We need the visible top half of a bed's corner, which clamps two rails and hides the cloth's cut corner from claws.

Datum: the corner screw's axis, at the lower half's flat top, z = 0. That half has arms 32 mm wide along +x and +y, reaching 43 mm. The rails are 25 mm square, centred on the axes, and start 16 mm out. Their tops are at z = 13, with 10 mm holes 35 mm along and 5 mm outward. A channel in each rail's inner face holds the cloth's hem with a 5 mm rod, which starts 16.4 mm out, reaches up to z = 3.35 and must not slide out. The clamp must squeeze the rails before the two halves' rims meet.

The cloth is 1.7 mm thick on the flat top. Its cut edge runs along x + y = 46.5 and should be covered by 5 mm or more.

An M6 countersunk screw (head 13.44 mm, 90 degrees) pulls down with 1.67 kN. Two 4.2 mm tapping screws come up through the rails' holes to z = 10.6. Dragging may put about 900 N on one. Outdoors, hosed; 80,000 a year.

An L-shaped shell in glass-filled nylon (PA6-GF30), injection moulded, does all of this in one piece. Its 3 mm top rests on the rails, and its rim stays 0.6 mm above the lower half, so the tapping screws squeeze the rails.

Two hollow pegs, 8.8 mm wide and 16 mm long, reach down into the rails' holes. They hold the rails lengthwise, and their 3.6 mm bores take the tapping screws.

A 14 mm boss carries the corner screw's pull to the lower half, and a star of 1.7 mm ribs spreads it. Two more ribs stop the ends of the rails and rods.

The inner walls end at z = 2.2 so that the cloth passes under them. A gusset in the inner angle covers the cut edge by about 7.5 mm.

The top edges along the arms are rounded 4 mm. The ribs are thin enough not to show, but the boss and pegs have thicker walls and may leave faint sink marks.

The model, in FreeCAD:

```python
"""Corner cap."""

from math import radians, sqrt, tan
import FreeCAD as App
import Part
from FreeCAD import Vector

CORNER_W, ARM, CORNER_R, INNER_R = 32, 59, 14, 1
CAP_H = 16
CAP_EDGE_R = 4
END_R = 0.8
SEAM_GAP = 0.6  # the rims stay this far apart, so that the rail screws squeeze the rails between the halves
GUSSET_T, GUSSET_R, COVE_R = 2.5, 1, 1.5
DRAFT, BORE_DRAFT, PIN_DRAFT, LEAD_IN = 1, 0.75, 0.5, 0.8
WALL = 3
RIB = 1.7
ROOT_R = 0.6
SEAT_W, SEAT_R = 26, 1.5  # leaves a rail's end room to turn as the rail bows
SEAT_OFFSET = 0.3  # outward: the deck pulls each rail against the inner wall
STOP, BOSS_D = 16, 14  # from the screw to the rail ends; the screw's boss
HEAD_D = 13.44
SCREW_HOLE_D = 6.6
TIE_AT, TIE_OUT = 35, 5  # along the arm, and outward of the rail's middle, clear of its channel
PILOT_D = 3.6
PEG_D = 8.8
CAP_PEG_H = 16
CLOTH = 0.8
PLY_GAP = 0.1
HEM_ROOM = 2.2
HALF = CORNER_W / 2
REACH = ARM - HALF
RAIL_TOP = CAP_H - WALL
HEM_T = 2 * CLOTH + PLY_GAP
TIES = [(TIE_AT, -TIE_OUT), (-TIE_OUT, TIE_AT)]
ORIGIN, Z_AXIS = Vector(0, 0, 0), Vector(0, 0, 1)


def rim_edge(p, q, hub):
    """A line from p to q, or an arc if there is a hub to go round."""
    if hub is None:
        return Part.LineSegment(p, q).toShape()
    spoke = (p + q) * 0.5 - hub
    middle = hub + spoke * ((p - hub).Length / spoke.Length)
    return Part.Arc(p, middle, q).toShape()


def drafted(low, high, hubs=None):
    """The solid between two level outlines; hubs holds the x = y of each round side's axis."""
    hubs = hubs or {}
    count = len(low)
    faces = []
    for i in range(count):
        a, b = low[i], low[(i + 1) % count]
        c, d = high[(i + 1) % count], high[i]
        if i in hubs:
            hub = Vector(hubs[i], hubs[i], a.z)
            slant = Part.LineSegment(a, d).toShape()
            faces.append(slant.revolve(hub, (a - hub).cross(b - hub), 90))
        else:
            faces.append(Part.Face(Part.makePolygon([a, b, c, d, a])))
    for outline in (low, high):
        edges = []
        for i in range(count):
            hub = Vector(hubs[i], hubs[i], outline[i].z) if i in hubs else None
            edges.append(rim_edge(outline[i], outline[(i + 1) % count], hub))
        faces.append(Part.Face(Part.Wire(edges)))
    return Part.makeSolid(Part.makeShell(faces))


def elbow(half, reach, z, height):
    """The L of a corner's plan, with arms 2 x half wide, raised from z with draft."""
    outer, inner = CORNER_R - HALF, HALF + INNER_R  # the axes of the round corners

    def outline(half, reach, z):
        return [
            Vector(x, y, z)
            for x, y in [(outer, -half), (reach, -half), (reach, half), (inner, half),
                         (half, inner), (half, reach), (-half, reach), (-half, outer)]
        ]

    inset = height * tan(radians(DRAFT))
    return drafted(
        outline(half, reach, z),
        outline(half - inset, reach - inset, z + height),
        {3: inner, 7: outer},
    )


def at_level(edge, z):
    return all(abs(v.Z - z) < 0.01 for v in edge.Vertexes)


def cap_body():
    """The cap's outside, before it is hollowed."""
    body = elbow(HALF, REACH, SEAM_GAP, CAP_H - SEAM_GAP)
    body = body.makeFillet(CAP_EDGE_R, [
        e for e in body.Edges
        if at_level(e, CAP_H) and max(e.CenterOfMass.x, e.CenterOfMass.y) < REACH - 1
    ])
    ends = [
        max(body.Faces, key=lambda f: f.CenterOfMass.x),
        max(body.Faces, key=lambda f: f.CenterOfMass.y),
    ]
    body = body.makeFillet(END_R, [e for f in ends for e in f.Edges if e.CenterOfMass.z > 1])

    back, tip = HALF - 1, REACH - END_R
    top = HEM_T + GUSSET_T
    inset = (top - SEAM_GAP) * tan(radians(DRAFT))
    top_back, top_tip = back + inset, tip - inset * (1 + sqrt(2))
    gusset = drafted(
        [Vector(back, back, SEAM_GAP), Vector(tip, back, SEAM_GAP), Vector(back, tip, SEAM_GAP)],
        [Vector(top_back, top_back, top), Vector(top_tip, top_back, top), Vector(top_back, top_tip, top)],
    )
    front = max(
        [e for e in gusset.Edges if at_level(e, top)],
        key=lambda e: e.CenterOfMass.x + e.CenterOfMass.y,
    )
    gusset = gusset.makeFillet(GUSSET_R, [front])
    body = body.fuse(gusset).removeSplitter()
    return body.makeFillet(COVE_R, [
        e for e in body.Edges
        if at_level(e, top) and min(e.CenterOfMass.x, e.CenterOfMass.y) < HALF + INNER_R
    ])


def cap_rib(length):
    """A rib of the cap, which hangs from its ceiling."""

    def outline(x, y, z):
        return [Vector(-x, -y, z), Vector(x, -y, z), Vector(x, y, z), Vector(-x, y, z)]

    inset = (RAIL_TOP - HEM_ROOM) * tan(radians(BORE_DRAFT))
    return drafted(
        outline(RIB / 2 - inset, length / 2 - inset, HEM_ROOM),
        outline(RIB / 2, length / 2, RAIL_TOP),
    )


def turned(profile):
    """Revolves a closed profile of (radius, z) points about the z axis."""
    points = [Vector(r, 0, z) for r, z in profile]
    return Part.Face(Part.makePolygon(points + points[:1])).revolve(ORIGIN, Z_AXIS, 360)


def peg(height, bore_d, bore_draft):
    """Stands on z = 0, enters a rail's hole and takes the rail screw."""
    slope = tan(radians(BORE_DRAFT))
    return turned([
        (bore_d / 2 - height * tan(radians(bore_draft)), 0),
        (PEG_D / 2, 0),
        (PEG_D / 2 - (height - LEAD_IN) * slope, height - LEAD_IN),
        (PEG_D / 2 - height * slope - LEAD_IN, height),
        (bore_d / 2, height),
    ])


def is_root(edge, z, radius):
    """Whether a boss of that radius stands on the level z at this edge."""
    return (
        at_level(edge, z)
        and isinstance(edge.Curve, Part.Circle)
        and abs(edge.Curve.Radius - radius) < 0.3
    )


room = elbow(SEAT_W / 2, ARM, 0, RAIL_TOP)
room = room.makeFillet(SEAT_R, [e for e in room.Edges if at_level(e, RAIL_TOP)])
cap = cap_body().cut(room.translated(Vector(-SEAT_OFFSET, -SEAT_OFFSET, 0)))
# the hems pass under the inner walls
cap = cap.cut(Part.makeBox(ARM, ARM, HEM_ROOM))

rib = cap_rib(CORNER_W - RIB)
ribs = []
for angle in (0, 90):  # stops for rails and rods
    ribs.append(rib.translated(Vector(STOP - RIB / 2, 0, 0)).rotated(ORIGIN, Z_AXIS, angle))
for angle in (0, 90):  # a star of ribs spreads the screw's pull
    ribs.append(rib.rotated(ORIGIN, Z_AXIS, angle))
ribs.append(cap_rib((CORNER_W - 2 * RIB) * sqrt(2)).rotated(ORIGIN, Z_AXIS, 45))
ribs.append(
    cap_rib((CORNER_W - 4 * RIB) * sqrt(2)).rotated(ORIGIN, Z_AXIS, -45).translated(Vector(RIB, RIB, 0))
)
cap = cap.fuse(ribs).removeSplitter()

# only this boss bears on the base, and the arms bear on the rails
bosses = [Part.makeCone(BOSS_D / 2, BOSS_D / 2 + RAIL_TOP * tan(radians(DRAFT)), RAIL_TOP)]
for x, y in TIES:
    bosses.append(
        peg(CAP_PEG_H, PILOT_D, PIN_DRAFT)
        .rotated(ORIGIN, Vector(1, 0, 0), 180)
        .translated(Vector(x, y, RAIL_TOP))
    )
cap = cap.fuse(bosses).removeSplitter()
cap = cap.makeFillet(ROOT_R, [
    e for e in cap.Edges
    if is_root(e, RAIL_TOP, BOSS_D / 2) or is_root(e, RAIL_TOP, PEG_D / 2)
])

# the countersunk screw hole, which widens towards the base
bore = turned([
    (0, CAP_H),
    (HEAD_D / 2, CAP_H),
    (SCREW_HOLE_D / 2, CAP_H - (HEAD_D - SCREW_HOLE_D) / 2),
    (SCREW_HOLE_D / 2, RAIL_TOP - 1),
    (SCREW_HOLE_D / 2 + RAIL_TOP * tan(radians(BORE_DRAFT)), -1),
    (0, -1),
])
result = cap.cut(bore).removeSplitter()
Part.show(result)
```
